Conveyor chains in a bottling machine turn round free-running plastic rollers, and each roller needs a fixed axle: five in a machine, 100 a year. The axle sits between two steel side plates with 98 mm between their inner faces; each plate has a 6.6 mm hole on the axle's line. The roller's bore is 16 mm and nearly as long as that gap, and the chain bears on the middle 40 mm. If a chain jams, each of its two strands can pull with 1.45 kN, so the roller may load the axle with 2.9 kN. Perfume and water may reach it, and nobody will oil it.

Bending in a jam decides the diameter. With 2.9 kN spread over the middle 40 mm, each end carries 1.45 kN and the moment is 1.45 kN x 39 mm = 57 N m. A 15.9 mm bar then sees 143 MPa, below the yield of 304 stainless, about 200 MPa. That diameter also leaves the roller 0.1 mm to run in.

The bar is turned to 98 mm, the full distance between the plates, so it also spaces them when it is screwed up.

Each end has an M6 thread, 15 mm deep. Screws through the plates clamp the axle, so it stands still and only the roller turns. If the clamping slips in a jam, each screw sees about 72 MPa in shear. The holes lie where the bending moment fades out and cost no strength that matters. There are no shoulders or grooves: the plates keep the roller in place.

The model, in CadQuery:

```python
"""Idler axle."""

import cadquery as cq

PITCH = {6: 1}
BED_W = 98


def tap(body, d, depth, *faces):
    """Blind tapped holes: the thread at its major diameter, the core hole two pitches deeper."""
    for face in faces:
        body = body.faces(face).workplane().hole(d, depth)
        body = body.faces(face).workplane().hole(round(d - PITCH[d], 1), depth + 2 * PITCH[d])
    return body


axle = cq.Workplane("XY").circle(15.9 / 2).extrude(BED_W / 2, both=True)
axle = tap(axle, 6, 15, ">Z", "<Z")

result = axle
```
